Each of the two pad drives in a window cleaning robot has an intermediate shaft. This part takes torque from a plastic worm wheel and passes it to the output gear. Datum: the gear case's underside, z along the axis.

- Output gear: 57 teeth, module 0.8, pressure angle 25°, profile shift −0.25. It lies 28 mm away, from z=4 to 11 mm, and must turn 13/57 as fast as this part.
- Worm wheel: sits round this part from z=12 to 16.5 mm and must turn with it.
- Bearing: an oil-filled bronze bush, 4 x 6 x 12 mm, on a fixed 4 mm pin.
- Axial room: z=3.9 to 16.5 mm.
- Load: 121 N at the output gear's teeth at peak, half of that in steady work; up to about 300 rpm, greased.
- 100,000 a year, two to a robot.

One toothed profile does both jobs. The 13 teeth run the full 12.5 mm: the lower part meshes with the gear and the upper part is the spline for the worm wheel. With a single level the piece can be pressed from steel powder in a plain die, which suits 100,000 a year.

At centres of 28 mm the gear's shift of −0.25 asks for +0.25 here. That also helps the thin spot: the root circle becomes 8.8 mm, which leaves 1.4 mm of steel over the 6 mm bore.

The peak load on 7 mm of face is 121 / (7 x 0.8) = 22 MPa, or about 65 MPa at the tooth's root with its form counted in. Hardening is for wear, since each tooth here meets the gear more than four times per turn of the output. The bore is ground afterwards, so that the bush is pressed in true to size.

The model, in FreeCAD:

```python
"""Pinion, drawn about its own axis. Its lower end is z=0 here, which lies at z=4 from the gear case's underside."""

import math
import FreeCAD as App
import Part
from FreeCAD import Vector

MODULE = 0.8
SPUR_ANGLE = 25
BACKLASH = 0.05
SHIFT = 0.25
GEAR_TEETH = 57
PINION_TEETH = 13
WHEEL_TEETH = 40
IDLER_ANGLE = 21 * 360 / GEAR_TEETH
GEAR_Z = 4
PINION_TOP = 16.5
PINION_BORE = 6


def gear_outline(teeth, pressure_angle, shift=0.0):
    """Round-rooted teeth whose flanks are arcs through three points of the involute, one of them centred on +x."""
    angle = math.radians(pressure_angle)
    pitch = MODULE * teeth / 2
    base, root, tip = pitch * math.cos(angle), pitch - MODULE * (1.25 - shift), pitch + MODULE * (1 + shift)
    involute = lambda a: math.tan(a) - a
    half = (math.pi / 2 + 2 * shift * math.tan(angle) - BACKLASH / MODULE) / teeth + involute(angle)
    first = max(base, root + MODULE / 4)
    flank = [(r, half - involute(math.acos(base / r))) for r in (first, 0.6 * first + 0.4 * tip, tip)]
    foot, crest = flank[0][1], flank[-1][1]
    point = lambda r, a: Vector(r * math.cos(a), r * math.sin(a), 0)
    edges = []
    for k in range(teeth):
        a, b = 2 * math.pi * k / teeth, 2 * math.pi * (k + 1) / teeth
        arcs = [Part.Arc(*[point(r, a - h) for r, h in flank]),
                Part.Arc(point(tip, a - crest), point(tip, a), point(tip, a + crest)),
                Part.Arc(*[point(r, a + h) for r, h in reversed(flank)]),
                Part.Arc(point(first, a + foot), point(root, (a + b) / 2), point(first, b - foot))]
        edges += [arc.toShape() for arc in arcs]
    return Part.Face(Part.Wire(edges))


def pinion_outline():
    phase = IDLER_ANGLE - 180 + 180 / PINION_TEETH - 180 / WHEEL_TEETH
    return gear_outline(PINION_TEETH, SPUR_ANGLE, SHIFT).rotated(Vector(0, 0, 0), Vector(0, 0, 1), phase)


bore = PINION_BORE
height = PINION_TOP - GEAR_Z

pinion = pinion_outline().extrude(Vector(0, 0, height))
pinion = pinion.cut(Part.makeCylinder(bore / 2, height))

result = pinion
Part.show(result)
```
